- Keeps chips out of the chamber where a gripper's wedge moves its two jaws.
- Datum: the housing's flat top face and the chamber's centre; jaws travel along x.
- Opening: a channel 16 wide along x, running the whole length of the housing.
- Jaws: they fill the channel up to 2.96 below the top face. Their inner ends reach x ±10.6 when open, and a recess in each, open at the top, then reaches x ±17.9.
- Wedge: rises to 0.5 below the top face at the centre.
- Screws: countersunk M2.5 x 6, threads in the housing at x ±10, y ±13.
- Above: a moving plate with a pocket 47 x 39; at its lowest the pocket's ceiling is 2.3 above the top face.
- No load beyond handling; oil mist. 400 a year.

Only 2.3 mm is free above the housing and 0.5 mm below its face, so the cover is a flat 2 mm plate. It clears the moving plate by 0.3 mm, with its screw heads sunk.

At 41 × 38 mm it stays inside the 47 × 39 pocket. A flat plate alone would leave the channel open at both ends, nearly 3 mm high above the jaws. So a tongue at each end reaches down 2.85 mm and stops 0.11 mm above them. The tongues are 15.8 mm wide in the 16 mm channel. They stand between x 18.3 and 20.5, so there is always jaw beneath them, even fully open.

Plate and tongues are milled in one piece from aluminium 6061-T6 bar and anodised black. Bent sheet would need a tool and would leave a radius where the tongue should close the gap.

CAD program (OpenSCAD, mm):

```openscad
// Centre cover.

$fn = 96;
eps = 0.01;

NECK_W = 16;
COVER_L = 41;
COVER_W = 38;
COVER_T = 2;
COVER_R = 1;
// shuts the channel down to the jaws at each end
TONGUE_L = 2.2;
TONGUE_W = NECK_W - 0.2;
TONGUE_H = 2.85;
COVER_SCREW_AT = corners(10, 13);
COVER_HOLE_D = 2.9;
COVER_HOLE_MOUTH = 5.7;

function corners(x, y) = [[-x, -y], [x, -y], [x, y], [-x, y]];

// A countersunk through hole, down from z = 0.
module drill(d, depth, mouth) {
    r = d / 2;
    rotate_extrude()
        polygon([
            [0, eps],
            [mouth / 2 + eps, eps],
            [r, r - mouth / 2],
            [r, -depth - eps],
            [0, -depth - eps]
        ]);
}

module cover() {
    difference() {
        union() {
            linear_extrude(COVER_T)
                offset(r = COVER_R)
                    square([COVER_L - 2 * COVER_R, COVER_W - 2 * COVER_R], center = true);

            for (x = [-COVER_L / 2, COVER_L / 2 - TONGUE_L])
                translate([x, -TONGUE_W / 2, -TONGUE_H])
                    cube([TONGUE_L, TONGUE_W, TONGUE_H + COVER_T / 2]);
        }

        for (p = COVER_SCREW_AT)
            translate([p[0], p[1], COVER_T])
                drill(COVER_HOLE_D, COVER_T, COVER_HOLE_MOUTH);
    }
}

cover();
```
